- Encloses a computer board on a robot's deck, under a heavy lid that cools the processor and carries a lidar.
- Datum: middle of the case's footprint, on the deck.
- Board: 128 x 114 mm, underside 8 mm up, four M3 screws on 60 x 76 mm.
- Sockets in front (-y), as x, height, width x height: -45, 15, 8 x 8; -28, 15, 10 x 10; -13, 15, 13 x 7; 8, 16, 16 x 14; 42, 16, 26 x 12. Two lamps, 6 mm square, stand behind the wall at x = 20 and 37, 31 mm up, and shine through 5 mm holes.
- On the left (-x), as y: -40, 15, 26 x 12; -2, 27, 32 x 8.
- Lid: underside 39 mm up, with a step of 129 x 115 mm that reaches 2 mm lower into the case; held by four M5 screws from below on 104 x 48 mm through its own 10 mm spacers, which pass through 11 mm holes in the board. It must press on the processor, through a 2 mm thermal pad squeezed to 1.5 mm, not on the case.
- 200 a year; bare hands plug in cables.

The case is a cover and a board mount, not a support, so thin sheet will do: 2 mm 5052, laser-cut with all its ports and folded to an open box. No tool is needed for 200 a year.

Outside it measures 134 x 120 mm, which leaves 1 mm round the board. The walls end 38.5 mm up, 0.5 mm below the lid. The lid therefore rests on its spacers, and these alone set the pressure on the processor.

Front and back run the full width and cover the ends of the side walls, with 0.5 mm gaps, so the corners close without welding. The side walls must be bent first.

Each port is cut 1 mm wider and higher than its socket, to take up the tolerances of bending. The floor has four 5.5 mm holes for the lid's screws and four 4.2 mm holes for clinched standoffs, so the board is screwed down from above. Tumbling rounds the edges that hands meet.

The part in CadQuery (millimetres):

```python
"""Computer case."""

import cadquery as cq

SHEET_T = 2  # aluminium sheet
M5_CLEAR = 5.5
M3_STANDOFF = 4.2
CASE = (134, 120)
CASE_H = 39
CASE_GAP = 0.5
PORT_PLAY = 1
CASE_SCREWS = [(x, y) for x in (-52, 52) for y in (-24, 24)]
COMPUTER_SCREWS = [(x, y) for x in (-30, 30) for y in (-38, 38)]
CASE_WALL = CASE_H - CASE_GAP
FRONT_PORTS = {"button": (-45, 15, 8, 8), "jack": (-28, 15, 10, 10), "usb": (-13, 15, 13, 7), "network": (8, 16, 16, 14), "terminal": (42, 16, 26, 12)}  # x, z, wide, high
SIDE_PORTS = {"terminal": (-40, 15, 26, 12), "video": (-2, 27, 32, 8)}  # y, z, wide, high
FRONT_LAMPS, FRONT_LAMP_D = [(20, 31), (37, 31)], 5
CASE_HOLES = {M5_CLEAR: CASE_SCREWS, M3_STANDOFF: COMPUTER_SCREWS}


def folded(plane, width, height, thick):
    """The section of a strip folded up at both ends, bent at an inside radius of one thickness."""
    outer, inner, bend = width / 2, width / 2 - thick, 2 * thick
    flat = outer - bend
    return (
        cq.Workplane(plane)
        .moveTo(-outer, height)
        .lineTo(-outer, bend)
        .tangentArcPoint((-flat, 0), relative=False)
        .lineTo(flat, 0)
        .tangentArcPoint((outer, bend), relative=False)
        .lineTo(outer, height)
        .lineTo(inner, height)
        .lineTo(inner, bend)
        .tangentArcPoint((flat, thick), relative=False)
        .lineTo(-flat, thick)
        .tangentArcPoint((-inner, bend), relative=False)
        .lineTo(-inner, height)
        .close()
    )


x, y, bend = (CASE[0] - SHEET_T) / 2, (CASE[1] - SHEET_T) / 2, 2 * SHEET_T
case = folded("XZ", CASE[0], CASE_WALL, SHEET_T).extrude(CASE[1] / 2 - bend, both=True)
case = case.union(folded("YZ", CASE[1], CASE_WALL, SHEET_T).extrude(CASE[0] / 2 - bend, both=True))

# the walls run on to close the corners
walls = cq.Workplane("XY", origin=(0, 0, bend))
case = case.union(
    walls.pushPoints([(0, -y), (0, y)])
    .rect(CASE[0], SHEET_T)
    .extrude(CASE_WALL - bend)
)
case = case.union(
    walls.pushPoints([(-x, 0), (x, 0)])
    .rect(SHEET_T, CASE[1] - 2 * (SHEET_T + CASE_GAP))
    .extrude(CASE_WALL - bend)
)

for plane, origin, ports in (("XZ", (0, -y, 0), FRONT_PORTS), ("YZ", (-x, 0, 0), SIDE_PORTS)):
    for across, z, wide, high in ports.values():
        port = cq.Sketch().rect(wide + PORT_PLAY, high + PORT_PLAY).vertices().fillet(1)
        case = case.cut(
            cq.Workplane(plane, origin=origin)
            .center(across, z)
            .placeSketch(port)
            .extrude(SHEET_T, both=True)
        )

case = case.cut(
    cq.Workplane("XZ", origin=(0, -CASE[1] / 2, 0))
    .pushPoints(FRONT_LAMPS)
    .circle(FRONT_LAMP_D / 2)
    .extrude(-SHEET_T)
)
for d, points in CASE_HOLES.items():
    case = case.cut(cq.Workplane("XY").pushPoints(points).circle(d / 2).extrude(CASE_H, both=True))

result = case
```
